- A blue signal light in the left shoulder of a robot, seen by people beside it. This part closes the opening and spreads the light.
- Datum: heights from the floor, lengths from the wheel axle.
- Skin: 3 mm ABS, curved both ways. The lens must be flush with it, since passers-by brush against it.
- Opening: a leaf shape with 5 mm corners, from 68 mm ahead at 783 mm high to 102 mm behind at 847 mm high. Its lower edge dips to about 762 mm, and its upper edge passes 816 mm and 838 mm.
- Lamp: a flat LED module, 40 × 11 mm, stuck on from inside at 792 mm high, 15 mm behind the axle.
- A frame bracket touches the skin's inside just below the opening, up to 759 mm high.
- 200 a year, with a mirrored one for the other side.

The outer face has to continue a double-curved skin, so a bent sheet would stand proud somewhere. I print the lens in translucent blue resin, which takes the skin's curve directly and needs no mould.

A plug fills the opening, flush outside, with a gap of 0.4 mm all round for the spread of trimming. Behind the skin, a rim about 2 mm thick reaches 6 mm past the opening. It is glued to the inside and keeps the lens from being pushed out or in.

Along the bottom a full rim would run into the frame bracket. It is cut off at 761 mm, which leaves 2 mm. The rest of the rim still holds the lens on the other sides.

The lens's back is curved, but the lamp is flat. A pad of 50 × 12 mm stands on the back with a flat face, so the module sticks over its whole area.

The model, in build123d:

```python
"""Shoulder lens left."""

import functools
import math
from build123d import *

UP = (0, 0, 1)
LEFT = (1, 0, 0)
BOND = 0.1  # glue line
WALL = 3  # formed ABS shells
HIP_X, HIP_R, HIP_HALF = 297, 580, (-178, 160)
HIP_FRONT = [(95, -260), (148, -242), (186, -227), (218, -214), (250, -200)]
HIP_REAR = [(248, 205), (205, 245), (160, 272), (95, 302)]
WAIST = [(95, -259), (143, -236), (173, -208), (196, -167), (215, -113), (226, -54), (227, 10), (215, 95), (191, 170), (165, 231), (138, 273), (95, 310)]
KNEE_Z, KNEE_RISE, KNEE_HALF, FLARE = 316, 58, 230, 160  # the hip runs out into the waist above the wheel cover
TUCK, TUCK_Y = 0.05, 175  # the hip's ends draw in toward the floor
SHOULDER_Z, SHOULDER_GAIN = (625, 885), 0.035
LENS_LOW = [(-68, 783), (-38, 766), (-5, 762), (45, 769), (86, 792), (102, 847)]  # shoulder light (y, z)
LENS_HIGH = [(-10, 816), (50, 838)]
LENS_PAD_X, STAY_SPOT = 222, (231, 2, 750)


def level(z):
    return Plane((0, 0, z), LEFT, UP)


def sketch_plane(axis, start, end):
    """Where a sketch lies that is extruded from start to end. Its coordinates: (y, z) along x, (x, z) along y, (x, y) along z."""
    return {"x": Plane.YZ.offset(start), "y": Plane.XZ.offset(-end), "z": Plane.XY.offset(start)}[axis]


def prism(axis, start, end, corners, radius=0, mode=Mode.ADD):
    with BuildSketch(sketch_plane(axis, start, end)) as outline:
        Polygon(*corners, align=None)
        if radius:
            fillet(outline.vertices(), radius)
    extrude(outline.sketch, end - start, dir=sketch_plane(axis, start, end).z_dir, mode=mode)


def block(xs, ys, zs, radius=0, axis="z", mode=Mode.ADD):
    """A box between these coordinates, its edges along one axis rounded."""
    spans = dict(x=sorted(xs), y=sorted(ys), z=sorted(zs))
    along = spans.pop(axis)
    (a, b), (c, d) = spans.values()
    prism(axis, *along, [(a, c), (b, c), (b, d), (a, d)], radius, mode)


def lofted(rows):
    """A smooth face through rows of points."""
    return Shell.make_loft([Wire([Edge.make_spline(row, parameters=list(range(len(row))))]) for row in rows]).face()


def sunk(face, depth, columns, rows, reach=(0, 1)):
    """The face that lies depth under a face, everywhere; reach is the stretch of it that is wanted."""
    spots = [[(i / columns, reach[0] + (reach[1] - reach[0]) * j / rows) for i in range(columns + 1)] for j in range(rows + 1)]
    return lofted([[face.position_at(u, v) - face.normal_at(u, v) * depth for u, v in row] for row in spots])


def part_of(solid, face, way, end):
    """What lies of a solid before (0) or beyond (-1) a face, seen along way."""
    return solid.solid().split(face, Keep.ALL).sort_by(Axis((0, 0, 0), way))[end]


def keep_under(builder, face, way):
    add(part_of(builder.part, face, way, 0), mode=Mode.REPLACE)


def keep_over(builder, face, way):
    add(part_of(builder.part, face, way, -1), mode=Mode.REPLACE)


@functools.cache
def side_face(depth=0, reach=None):
    """The left flank: the hip's plan runs over into the waist's, which widens a little to the shoulder."""
    if depth or reach:
        return sunk(side_face(), depth, 44, 6 if reach else 24, reach or (0, 1))
    front, rear = (Vector(HIP_X - HIP_R + math.sqrt(HIP_R**2 - y**2), y) for y in HIP_HALF)
    arc = Edge.make_three_point_arc(front, (HIP_X, 0), rear)
    nose, tail = [Vector(p) for p in HIP_FRONT], [Vector(p) for p in HIP_REAR]
    hip = Wire([Edge.make_spline([*nose, front], [(nose[1] - nose[0]).normalized(), arc % 0]), arc, Edge.make_spline([rear, *tail], [arc % 1, (tail[-1] - tail[-2]).normalized()])])
    plans = [[line @ (k / 44) for k in range(45)] for line in (hip, Edge.make_spline([Vector(p) for p in WAIST]))]

    def spot(low, high, z):
        knee = KNEE_Z + KNEE_RISE * math.cos(math.pi * min(abs(low.Y) / KNEE_HALF, 1))
        share = 1 / (1 + (max(z - knee, 0) / FLARE) ** 2) ** 2
        gain = 1 + SHOULDER_GAIN * (max(z - SHOULDER_Z[0], 0) / (SHOULDER_Z[1] - SHOULDER_Z[0])) ** 2
        tuck = TUCK * (max(abs(low.Y) - TUCK_Y, 0) / 100 * max(1 - z / KNEE_Z, 0)) ** 2
        p = (high + (low - high) * share) * (1 - tuck)
        return Vector(p.X * gain, p.Y, z)

    return lofted([[spot(low, high, z) for low, high in zip(*plans)] for z in range(-40, 921, 40)])


def lens_outline(more=0):
    with BuildSketch() as outline:
        with BuildLine():
            Spline(*LENS_LOW)
            Spline(LENS_LOW[0], *LENS_HIGH, LENS_LOW[-1])
        make_face()
        fillet(outline.vertices(), 5)
        if more:
            offset(amount=more)
    return outline.sketch


@functools.cache
def make_shoulder_lens_left():
    reach, flange, plug = (0.8, 1), lens_outline(6), lens_outline(-0.4)
    with BuildPart() as rim:
        extrude(Plane.YZ.offset(200) * flange, 50, dir=LEFT)
        split(bisect_by=level(STAY_SPOT[2] + 11), keep=Keep.TOP)
        keep_under(rim, side_face(WALL + BOND, reach), LEFT)
    with BuildPart() as lens:
        extrude(Plane.YZ.offset(199) * plug, 50, dir=LEFT)
        keep_under(lens, side_face(0, reach), LEFT)
        add(rim.part)
        keep_over(lens, side_face(WALL + 2, reach), LEFT)
        block((LENS_PAD_X, LENS_PAD_X + 6), (-10, 40), (786, 798))  # seat of the lamp
    return lens.part


def spot(at, z=0):
    return [round(v, 3) for v in (at * Pos(0, 0, z)).position]


result = make_shoulder_lens_left()
```
